On the operator's side of a foam cutter, the wire's return run crosses overhead at up to 78 m/s and has to be covered. From the wire and the machine's middle: the front faces of two 50 mm uprights lie 35 behind the wire, centred 780 to each side, with slots for M8 nuts. A plate on the right-hand upright begins 110 below the wire. From 756 outward on each side, a door that stays locked while the wire runs stands 38 ahead of it. Blocks pass underneath with their tops 50 below it. A new wire must go in from underneath without removing the cover, and it all rises and falls with the wire. Twelve a year.

A channel open at the bottom covers the wire from above, front and back, and still lets a new one in. It is folded from 2 mm DC01 sheet, 1,600 long, 55 deep and 50 high. The top sits 22 above the wire and the edges 28 below it, so a block clears by 22. The front wall's inside is 18 ahead of the wire.

Between the towers there's no height for more than one screw at each end, so the back wall grows a tail there, 45 wide and reaching 122 below the top. It stops 10 short of the plate. Each end then has three M8 holes in line with the upright's slot. The top one lies behind the front wall, where a 16 mm hole lets screw and key through. A finger would fit it too, so it lies behind the locked door. Cut edges are broken by 0.3, and the cover is powder-coated.

The part in CadQuery (millimetres):

```python
"""Wire cover. A channel over the returning wire; z is down, and y toward the uprights.

The origin is the middle of the top's outer face; the wire runs at y = -7.5, z = 22.
"""

import math
import cadquery as cq

SIDES = (-1, 1)
SHEET = 2
BEND_RADIUS = 2
BEND = SHEET + BEND_RADIUS
EDGE_BREAK = 0.3  # on cut edges that a hand meets
CLEAR = {3: 3.4, 4: 4.5, 5: 5.5, 6: 6.6, 8: 9, 10: 11, 12: 13}
TOWER_X = 910
POST_U = 130
COVER = (1600, 55, 50)  # length, depth, height
COVER_SCREWS = (30, 83, 107)  # under its top
COVER_TAIL = (45, 122)


def break_edges(sheet):
    """Breaks both sides of the cut edges of the folded part."""
    def across(edge):
        return math.isclose(edge.Length(), SHEET, abs_tol=0.01)

    cuts = sheet.faces("%PLANE").filter(lambda face: any(map(across, face.Edges())))
    return cuts.edges().filter(lambda edge: not across(edge)).chamfer(EDGE_BREAK)


POST_X = [side * (TOWER_X - POST_U) for side in SIDES]

length, depth, height = COVER

# The folded section, with the wall toward the uprights at the height of its tails
cover = (
    cq.Workplane("YZ", origin=(-length / 2, 0, 0))
    .moveTo(-depth / 2, height)
    .vLineTo(BEND)
    .tangentArcPoint((BEND, -BEND))
    .hLineTo(depth / 2 - BEND)
    .tangentArcPoint((BEND, BEND))
    .vLineTo(COVER_TAIL[1])
    .hLine(-SHEET)
    .vLineTo(BEND)
    .tangentArcPoint((-BEND_RADIUS, -BEND_RADIUS))
    .hLineTo(BEND - depth / 2)
    .tangentArcPoint((-BEND_RADIUS, BEND_RADIUS))
    .vLineTo(height)
    .close()
    .extrude(length)
)

# Between the tails the wall is cut down to the cover's height
gap = cq.Workplane(origin=(0, depth / 2, height)).box(
    length - 2 * COVER_TAIL[0], 2 * BEND, COVER_TAIL[1], centered=(True, True, False)
)
cover = break_edges(cover.cut(gap))

screws = (
    cq.Workplane("XZ", origin=(0, depth / 2, 0))
    .pushPoints([(x, z) for x in POST_X for z in COVER_SCREWS])
    .circle(CLEAR[8] / 2)
    .extrude(SHEET)
)
access = (
    cq.Workplane("XZ", origin=(0, -depth / 2, 0))
    .pushPoints([(x, COVER_SCREWS[0]) for x in POST_X])
    .circle(16 / 2)
    .extrude(-SHEET)
)

result = cover.cut(screws).cut(access)
```
